Two conduits pass from a robot's turret to its lower arm. A bracket on the turret has to hold them outside the arm's path. Datum: the turret's flat web; positions are x behind the waist axis and z above the robot's foot.

- The web, of cast iron, is free within 58 mm of x 98, z 405, and can be tapped.
- Both conduit holders stand on a plane 179 mm out from the web. A fixed one at x 28, z 312 has two M6 screws 76 mm apart; a swivelling one at x 22, z 458 has two 96 mm apart. The screws of each lie nearly above one another.
- The conduits' centres are 33 and 50 mm beyond that plane, and each tugs with up to 150 N.
- The arm sweeps past with its face 162 mm from the web.
- Foundry dust and splashes, constant movement, 300 a year.

The holders' plane is 179 mm out and the arm passes at 162, so only a thin plate fits between. A strip folded into a Z does it: a foot on the web, a riser beside the arm's path, and a holder plate parallel to the web. At 6 mm thick, that plate clears the arm by 11 mm.

The same 6 mm gives the M6 screws a full diameter of thread, so no nuts stick out toward the arm.

The riser is 92 mm wide. Both conduits pulling together bend its root with 150 N × (212 + 229) mm = 66 N m; over 552 mm³ that is 120 MPa. S355 leaves a factor of about three for the constant movement.

The holder plate is 44 mm wide and 257 long, upright, to take both holders. Two M8 screws fix the foot. The blank is laser-cut, folded twice at 10 mm inside radius, tapped, and painted.

CAD program (build123d, mm):

```python
"""Turret bracket. x and z are as in the brief; y = 0 is the waist axis, so the web's face lies at y = -76, and outward is -y."""

import math
from dataclasses import dataclass, replace
from functools import cache
from build123d import *

X, Y, Z = Vector(1, 0, 0), Vector(0, 1, 0), Vector(0, 0, 1)
PITCH = {3: 0.5, 4: 0.7, 5: 0.8, 6: 1, 8: 1.25, 10: 1.5, 12: 1.75, 16: 2, 20: 2.5}
TAP_DRILL = {3: 2.5, 4: 3.3, 5: 4.2, 6: 5, 8: 6.8, 10: 8.5, 12: 10.2, 16: 14, 20: 17.5}
CLEARANCE = {3: 3.4, 4: 4.5, 5: 5.5, 6: 6.6, 8: 9, 10: 11, 12: 13.5, 16: 17.5, 20: 22}
COUNTERBORE = {4: 8, 5: 9.5, 6: 11, 8: 15, 10: 18, 12: 20, 16: 28}
HEAD = {3: (5.5, 2.5), 4: (7, 3), 5: (8.5, 4), 6: (10, 5), 8: (13, 6), 10: (16, 8), 12: (18, 10), 16: (24, 14), 20: (30, 17)}  # ISO 4762: across, key
PLUG_PITCH = 1
POINT, JIG_POINT = (math.tan(math.radians(90 - angle / 2)) / 2 for angle in (140, 118))  # a drill's point, in diameters


def frame(origin, z, x=X):
    return Plane(origin=origin, x_dir=x, z_dir=z)


def level(z):
    return Plane.XY.offset(z)


def side(y):
    """The plane at y, drawn in x and z."""
    return Plane.XZ.offset(-y)


def polar(r, degrees):
    return r * math.cos(math.radians(degrees)), r * math.sin(math.radians(degrees))


def ring(pcd, count, start=0):
    return tuple(polar(pcd / 2, start + 360 * k / count) for k in range(count))


def outline(points):
    """A polygon of (x, y) or (x, y, corner radius)."""
    spots, turns = [Vector(p[0], p[1]) for p in points], []
    for k, (spot, point) in enumerate(zip(spots, points)):
        if len(point) < 3:
            turns.append((spot,))
            continue
        back, on = (spots[k - 1] - spot).normalized(), (spots[(k + 1) % len(spots)] - spot).normalized()
        half, r = math.radians(back.get_angle(on)) / 2, point[2]
        turns.append((spot + back * r / math.tan(half), spot + (back + on).normalized() * (r / math.sin(half) - r), spot + on * r / math.tan(half)))
    edges = []
    for turn, after in zip(turns, turns[1:] + turns[:1]):
        edges += [Edge.make_three_point_arc(*turn)] if len(turn) == 3 else []
        edges += [Edge.make_line(turn[-1], after[0])] if (turn[-1] - after[0]).length > 1e-6 else []
    return Wire(edges)


def prism(wire, plane, length):
    return Solid.extrude(plane * Face(wire), plane.z_dir * length)


def turned(profile, plane=Plane.XY):
    """The profile (r, z) revolved about the plane's normal."""
    return Solid.revolve(Plane.XZ * Face(outline(profile)), 360, Axis.Z).moved(plane.location)


def rod(d, start, end, plane=Plane.XY):
    return Solid.make_cylinder(d / 2, end - start, plane.offset(start))


def cut(*tools):
    add(list(tools), mode=Mode.SUBTRACT)


@dataclass(frozen=True)
class Screws:
    """A pattern of ISO 4762 screws, class 12.9. face is where the two pieces meet and looks toward the heads."""

    size: int
    length: float
    spots: tuple
    grip: float  # from the face to under the heads
    face: Plane
    sink: float = 0  # depth of the counterbores
    through: float = 0  # the wall, where the thread goes right through it
    duct: float = 0  # the tap drill goes on to this depth, as a way for grease
    lean: float = 0  # of the heads, away from the pattern's middle
    fine: bool = False  # the thread of a grease plug

    @property
    def pitch(self):
        return PLUG_PITCH if self.fine else PITCH[self.size]

    @property
    def core(self):
        return self.size - PLUG_PITCH if self.fine else TAP_DRILL[self.size]

    @property
    def thread(self):
        return self.through or self.length - self.grip + 2 * self.pitch

    @property
    def drilled(self):
        return self.through or self.duct or self.thread + 2 * self.pitch

    @property
    def places(self):
        return [self.face.location * (Location((x, y, 0), (-y, x, 0), self.lean) if self.lean else Pos(x, y)) for x, y in self.spots]

    @property
    def overrun(self):
        """Carries a leaning hole right through the face."""
        return self.size * math.tan(math.radians(self.lean))

    def placed(self, place):
        return replace(self, face=Plane(place * self.face.location))

    def seen_from(self, place):
        return self.placed(place.inverse())

    def tapped(self):
        r, core = self.size / 2, self.core
        end = [(0, -self.thread)] if self.through else [(core / 2, -self.thread), (core / 2, -self.drilled), (0, -self.drilled - core * (JIG_POINT if self.duct else POINT))]
        hole = turned([(0, self.overrun), (r, self.overrun), (r, -self.thread), *end])
        return [hole.moved(place) for place in self.places]

    def cleared(self):
        r, end = CLEARANCE[self.size] / 2, self.grip + self.overrun
        head = [(COUNTERBORE[self.size] / 2, end), (COUNTERBORE[self.size] / 2, end + self.sink)] if self.sink else []
        hole = turned([(0, -self.overrun), (r, -self.overrun), (r, end), *head, (0, end + self.sink)])
        return [hole.moved(place) for place in self.places]

    def threads(self):
        ends = [(place.position, (place * Pos(0, 0, -self.thread)).position) for place in self.places]
        return [{"male": False, "d": self.size, "pitch": self.pitch, "from": list(a), "to": list(b)} for a, b in ends]

    def fitted(self, link):
        return [link * place * Pos(0, 0, self.grip) * make_screw(self.size, self.length) for place in self.places]


def tapped(*patterns):
    return [hole for screws in patterns for hole in screws.tapped()]


WEB_Y = (-76, -50)
ADAPTER_END = 275
FOREARM_PADS, FOREARM_PAD_X = (140, 400), 60
HOLDER_FOOT = 10
BRACKET_T, BRACKET_R, BRACKET_K = 6, 10, 0.43
OUTER_R = BRACKET_R + BRACKET_T


def holder_screws(place, ball=False, length=20, under=0, through=0):
    """The two screws of a conduit holder that stands at place, with its conduit along y."""
    half = 48 if ball else 38
    return Screws(6, length, ((-half, 0), (half, 0)), HOLDER_FOOT + under, Plane(place * Pos(0, 0, -under)), through=through)


def on_side(x, y, z, lean):
    """A place on a face that looks to the near side; lean turns its y from upright toward -x."""
    return side(y).location * Pos(x, z) * Rot(0, 0, lean)


TURRET_BRACKET_Y = -255  # outside the lower arm, which passes it on its way into the rear buffer
TURRET_HOLDER, TURRET_BALL = on_side(28, TURRET_BRACKET_Y, 312, 100), on_side(22, TURRET_BRACKET_Y, 458, 96)
TURRET_BRACKET_SCREWS = Screws(8, 20, ((98, 374), (98, 436)), BRACKET_T, side(WEB_Y[0]))
STAY_AT = frame((72, WEB_Y[1], 542), Y).location * Rot(0, 0, -135)
STAY_HOLDER = STAY_AT * Pos(0, 0, BRACKET_T)
ELBOW_BRACKET_Y = -22
HARNESS_BALL, ELBOW_BALL = on_side(226, ELBOW_BRACKET_Y, 70, -37), on_side(340, ELBOW_BRACKET_Y, 180, -16)
FOREARM_BRACKET_H, FOREARM_BRACKET_Z = 58, ADAPTER_END + FOREARM_PADS[0]
FOREARM_BALL = frame((FOREARM_PAD_X + FOREARM_BRACKET_H, 72, FOREARM_BRACKET_Z + 8), X, Z).location * Rot(0, 0, -22)
BRACKET_SCREWS = [holder_screws(p, ball, 16, through=BRACKET_T) for p, ball in (
    (TURRET_HOLDER, False), (TURRET_BALL, True), (HARNESS_BALL, True), (ELBOW_BALL, True), (FOREARM_BALL, True), (STAY_HOLDER, False))]


@dataclass(frozen=True)
class Bracket:
    """A folded strip. Each leg is an outline in (along the strip from the bend before it, across); the first leg's underside lies on base."""

    base: Plane
    legs: tuple
    turns: tuple  # 1 folds up, -1 down
    cleared: Screws
    tapped: tuple
    eye: tuple = ()  # a large hole in the last leg: along it, diameter
    angle: float = 90

    @property
    def bend_length(self):
        return math.radians(self.angle) * (BRACKET_R + BRACKET_K * BRACKET_T)

    @property
    def planes(self):
        planes, radius = [self.base], BRACKET_R
        for leg, turn in zip(self.legs, self.turns):
            end, high = leg[1][0], BRACKET_T + radius if turn > 0 else -radius
            planes.append(Plane(planes[-1].location * Pos(end, 0, high) * Rot(0, -self.angle * turn, 0) * Pos(0, 0, -high)))
        return planes


TURRET_REACH = WEB_Y[0] - TURRET_BRACKET_Y - 2 * OUTER_R
TURRET_BRACKET = Bracket(frame((116, WEB_Y[0], 405), -Y, -X), (
    [(0, -46, 6), (36, -46), (36, 46), (0, 46, 6)],
    [(0, -46), (TURRET_REACH, -46), (TURRET_REACH, 46), (0, 46)],
    [(0, -46), (8, -46), (8, -114, 6), (52, -114, 6), (52, 143, 6), (8, 143, 6), (8, 46), (0, 46)]), (1, -1), TURRET_BRACKET_SCREWS, tuple(BRACKET_SCREWS[:2]))


def hex_socket(across, top, depth):
    return prism(outline(ring(across / math.cos(math.pi / 6), 6)), level(top), -depth)


@cache
def make_screw(size, length):
    across, key = HEAD[size]
    r, edge = size / 2, min(0.6, 0.12 * size)
    with BuildPart() as part:
        add(turned([(0, -length), (r - edge, -length), (r, edge - length), (r, 0), (across / 2, 0), (across / 2, 0.9 * size), (across / 2 - 0.1 * size, size), (0, size)]))
        cut(hex_socket(key, size, 0.55 * size))
    return part.part


strip = TURRET_BRACKET

with BuildPart() as part:
    for leg, plane in zip(strip.legs, strip.planes):
        add(prism(outline(leg), plane, BRACKET_T))
    for leg, plane, turn in zip(strip.legs, strip.planes, strip.turns):
        (end, left), (_, right) = leg[1:3]
        edge = Face(Wire.make_polygon([(end, left, 0), (end, right, 0), (end, right, BRACKET_T), (end, left, BRACKET_T)]))
        add(Solid.revolve(edge, strip.angle, Axis((end, 0, BRACKET_T + BRACKET_R if turn > 0 else -BRACKET_R), Y * -turn)).moved(plane.location))
    cut(*strip.cleared.cleared(), *tapped(*strip.tapped))
    if strip.eye:
        cut(rod(strip.eye[1], 0, BRACKET_T, Plane(strip.planes[-1].location * Pos(strip.eye[0], 0))))

result = part.part
```
